Brings 5 V from a car's wiring plug to an angle sensor, inside a moulded plastic cover. Origin: the sensor's axis; z runs toward the cover's roof; mm.

- Plug: takes a blade 1.2 × 0.6, its tip at (53.3, 43.5, 53), pointing to −z, its width turned 15 degrees clockwise from x.
- A second row of blades stands 4 mm nearer the sensor, directly in the way.
- Sensor board: z 67.7 to 69.3, with a 1.7 mm hole at (2, 19) for soldering. The next hole is 3 mm away.
- Roof: z 70.5 to 73, thickened down to z 69.7 along the lead. The lead is to be buried in it between plug and board.
- Current: milliamps. Plugging in pushes along the blade.
- −40 to 140 °C, shaking at 25 g.
- 300,000 a year.

The plug fixes a 1.2 × 0.6 mm blade, so the whole lead is stamped from 0.6 mm strip and kept 1.2 mm wide. Phosphor bronze is stiff enough for a free-standing blade, and tin suits both the contact and the solder.

The blade's tip narrows to 0.6 mm over its last 0.9 mm, to find the plug's contact. Above the socket the lead steps 2 mm sideways. It then passes the second row's blade with 0.8 mm between them.

It runs flat through the roof, from z 70.5 to 71.1. The thickening covers it from below with 0.8 mm of plastic, except at two 2.6 mm holes where the mould holds it. The sideways step and the corners of this run are cut in the flat strip. That leaves only two bends, one above the blade and one above the board, with an inside radius of 1.2 mm, twice the thickness.

The tail goes down through the board and stands 1.2 mm past it for the solder. Its diagonal of 1.34 mm fits the 1.7 mm hole.

The model, in CadQuery:

```python
"""Supply lead."""

import cadquery as cq

WALL = 2.5
COVER_TOP = 73
CEILING = COVER_TOP - WALL
PINION, WHEEL, SMALL, SECTOR = (0.8, 12, 0.3), (0.8, 52, -0.3), (1, 12, 0.3), (1, 50, -0.3)
PIN_X = SMALL[0] * (SMALL[1] + SECTOR[1]) / 2
MOTOR_X = PIN_X + PINION[0] * (PINION[1] + WHEEL[1]) / 2
SOCKET_TILT = 15
SOCKET = cq.Location((MOTOR_X, 40.5, 0), (0, 0, 1), -SOCKET_TILT)
LEAD_W, LEAD_T, BLADE_PITCH, BLADE_Z = 1.2, 0.6, 4, 53  # two rows of three tabs for a sealed MCON 1.2 plug
LEAD_R = 1.5
LEAD_Z = CEILING + LEAD_T / 2
LEAD_PITCH = 3
JOG_Z = (62.5, 66.5)
POINT = 0.9
TAIL, TAIL_Z = (2, 19), 66.5


def lead_path():
    """From the blade's tip, through the cover's ceiling, to the board. It steps aside, to pass the end blade of the second row."""
    half = BLADE_PITCH / 2
    x = -3 * half
    blade = [
        (x + half, half, BLADE_Z),
        (x + half, half, JOG_Z[0]),
        (x, half, JOG_Z[1]),
        (x, half, LEAD_Z),
        (x, -6, LEAD_Z),
    ]
    return [(SOCKET * cq.Location(p)).toTuple()[0] for p in blade] + [
        (MOTOR_X - 3 * LEAD_PITCH, TAIL[1], LEAD_Z),
        (*TAIL, LEAD_Z),
        (*TAIL, TAIL_Z),
    ]


def point():
    """What is cut from a blade's tip to lead it into the plug; z runs up the blade."""
    side = [(LEAD_W / 4, 0), (3 * LEAD_W / 4, 2 * POINT), (3 * LEAD_W / 4, -1)]
    return (
        cq.Workplane("XZ")
        .polyline(side + [(-x, y) for x, y in side[::-1]])
        .close()
        .extrude(LEAD_T, both=True)
    )


def make_lead():
    points = lead_path()
    tip = points[0]
    path = cq.Wire.makePolygon(points).fillet(LEAD_R)
    lead = (
        cq.Workplane("XY", origin=tip)
        .transformed(rotate=(0, 0, -SOCKET_TILT))
        .rect(LEAD_W, LEAD_T)
        .sweep(path, transition="transformed")
    )
    return lead.cut(point().rotate((0, 0, 0), (0, 0, 1), -SOCKET_TILT).translate(tip))


result = make_lead()
```
